At the undriven end of a positioning table, a block must close the base, guide the screw's tail and back up a bumper. 400 a year.

Origin: screw axis at the base's end face, z outward, y up. The base has M4 threads at (±43, 3.5) and (±36, -19), and 3 mm dowels standing 4 mm out at (±25, -19.5). The tail's ball bearing is 22 mm outside and sits from z = 3 to 9. It must slide, because screw and base grow by up to 0.2 mm differently. The tail ends at z = 11.2.

The bumper enters from the base's side: 28 mm foot, 2.5 mm deep, with a 29.2 mm bead to retain it. It can push outward with 4.4 kN.

A screw cover rests at y = 8.5, with M2.5 screws at x = ±18, z = 8.3; its arch has a 17.5 mm inner radius, and its foot is rounded by 3.5 mm on the inside. A thin cap closes the bearing with M3 screws at x = ±22.5, y = 0. Other tables of the series have sealing strips, whose clamps take M2.5 screws from above at x = ±28.5 and ±37, z = 8.3; this table is without them, but the block keeps the threads.

I make this a plain plate, 95 mm wide and 12 mm thick, milled from 6061-T6 and black anodised. The thickness covers the screw's tail by 0.8 mm.

The bearing's bore is 22 mm, cut to a sliding fit, with no shoulder. The bearing can shift 0.5 mm inward before it reaches the bumper's foot, more than the 0.2 mm of growth. The face to the base, the dowel holes and this bore are cut in one clamping, so the screw's tail lines up.

The bumper's seat is 28 mm wide and 2.5 mm deep. Behind a 1 mm lip it opens to 29.6 mm, where the bead snaps in.

A bumper hit loads the upper screws most, as they lie only 3.5 mm from the axis: 4.4 × 19 / 22.5 / 2 = 1.9 kN each. The M4 heads are sunk 4.2 mm and keep 7.8 mm of metal under them.

Above the flat shoulders a crown of 17 mm radius fits under the arch with 0.5 mm to spare.

The model, in FreeCAD:

```python
"""Far block."""

import math
import FreeCAD as App
import Part
from FreeCAD import Vector

PITCH = {2.5: 0.45, 3: 0.5, 4: 0.7, 5: 0.8}
CORE = {2.5: 2.05, 3: 2.5, 4: 3.3, 5: 4.2}  # tap drills
CLEAR = {2.5: 2.9, 3: 3.4, 4: 4.5, 5: 5.5}
SINK = {3: (6, 3.2), 4: (7.5, 4.2), 5: (10, 5.5)}  # counterbores: diameter, depth
RUN_OUT = 2.5  # pitches of core hole under a blind thread
LEAD_IN = 0.4  # chamfer on bores
DOWEL_PLAY = 0.1  # on the two holes that go over a pair of dowels
AXIS_Z = 25
BASE_W = 95
END_SCREWS = [(s * x, z) for s in (-1, 1) for x, z in ((43, 28.5), (36, 6))]
END_DOWELS = [(s * 25, 5.5) for s in (-1, 1)]
END_DOWEL_D = 3
DOWEL_L = 10
DOWEL_IN = 6
COVER_Z = 33.5
COVER_SCREW_X = 18
COVER_THREAD = 4.5
BLOCK_T, CROWN_R, CROWN_BLEND = 12, 17, 3.5
BLOCK_TOP = COVER_Z - AXIS_Z
TOP_HOLE_Z, STRIP_HOLE_X, STRIP_THREAD = 8.3, (28.5, 37), 4
BUMPER_D = 28
BUMPER_IN = 2.5
BUMPER_LIP = 1
BUMPER_GROOVE = 29.6
FLOAT = (10, 22, 6, 13.8)  # 6900
CAP_SCREW_X = 22.5
CAP_THREAD = 6

# the ways that the drilled faces look
FRONT = Vector(0, 0, 1)
BACK = Vector(0, 0, -1)
TOP = Vector(0, 1, 0)


def drilled(shape, d, depth, point, way):
    """A hole from point into a face that looks along way."""
    return shape.cut(Part.makeCylinder(d / 2, depth, point, way * -1))


def tapped(shape, d, depth, point, way):
    """A blind thread, with the core hole under it."""
    shape = drilled(shape, d, depth, point, way)
    return drilled(shape, CORE[d], depth + RUN_OUT * PITCH[d], point, way)


def counterbored(shape, d, through, point, way):
    shape = drilled(shape, CLEAR[d], through, point, way)
    return drilled(shape, *SINK[d], point, way)


def bored(shape, d, depth, point, way):
    """A seat with its lead-in."""
    shape = drilled(shape, d, depth, point, way)
    return shape.cut(Part.makeCone(d / 2 + LEAD_IN, d / 2, LEAD_IN, point, way * -1))


def crowned(width, bottom, crown=CROWN_R):
    """An end block's outline about the screw: flat shoulders, and a crown under the cover's arch."""
    y = BLOCK_TOP + CROWN_BLEND
    x = math.sqrt((crown + CROWN_BLEND) ** 2 - y ** 2)
    centre = Vector(x, y, 0)  # of the right blend
    foot = Vector(x, BLOCK_TOP, 0)
    touch = centre * (crown / (crown + CROWN_BLEND))
    middle = (foot - centre) + (touch - centre)
    middle = centre + middle * (CROWN_BLEND / middle.Length)

    def left(p):
        return Vector(-p.x, p.y, 0)

    shoulders = Part.makePolygon([
        left(foot),
        Vector(-width / 2, BLOCK_TOP, 0),
        Vector(-width / 2, bottom, 0),
        Vector(width / 2, bottom, 0),
        Vector(width / 2, BLOCK_TOP, 0),
        foot,
    ])
    arcs = [
        Part.Arc(foot, middle, touch).toShape(),
        Part.Arc(touch, Vector(0, crown, 0), left(touch)).toShape(),
        Part.Arc(left(touch), left(middle), left(foot)).toShape(),
    ]
    return Part.Face(Part.Wire(shoulders.Edges + arcs))


BLOCK_SCREWS = [(x, z - AXIS_Z) for x, z in END_SCREWS]
BLOCK_DOWELS = [(x, z - AXIS_Z) for x, z in END_DOWELS]
BLOCK_DOWEL_DEEP = DOWEL_L - DOWEL_IN + 1


def end_block_holes(shape):
    for x, y in BLOCK_SCREWS:
        shape = counterbored(shape, 4, BLOCK_T, Vector(x, y, BLOCK_T), FRONT)
    for x, y in BLOCK_DOWELS:
        shape = drilled(shape, END_DOWEL_D + DOWEL_PLAY, BLOCK_DOWEL_DEEP, Vector(x, y, 0), BACK)
    for s in (-1, 1):
        shape = tapped(shape, 2.5, COVER_THREAD, Vector(s * COVER_SCREW_X, BLOCK_TOP, TOP_HOLE_Z), TOP)
        for x in STRIP_HOLE_X:  # for the clamps of the series' sealing strips
            shape = tapped(shape, 2.5, STRIP_THREAD, Vector(s * x, BLOCK_TOP, TOP_HOLE_Z), TOP)
    return shape


def bumper_seat(shape):
    shape = bored(shape, BUMPER_D, BUMPER_IN, Vector(0, 0, 0), BACK)
    return drilled(shape, BUMPER_GROOVE, BUMPER_IN - BUMPER_LIP, Vector(0, 0, BUMPER_LIP), BACK)


block = crowned(BASE_W, -AXIS_Z).extrude(Vector(0, 0, BLOCK_T))
block = bored(block, FLOAT[1], BLOCK_T, Vector(0, 0, BLOCK_T), FRONT)  # H7: the outer ring slides
block = bumper_seat(block)
for s in (-1, 1):
    block = tapped(block, 3, CAP_THREAD, Vector(s * CAP_SCREW_X, 0, BLOCK_T), FRONT)
block = end_block_holes(block)

result = block.removeSplitter()
Part.show(result)
```
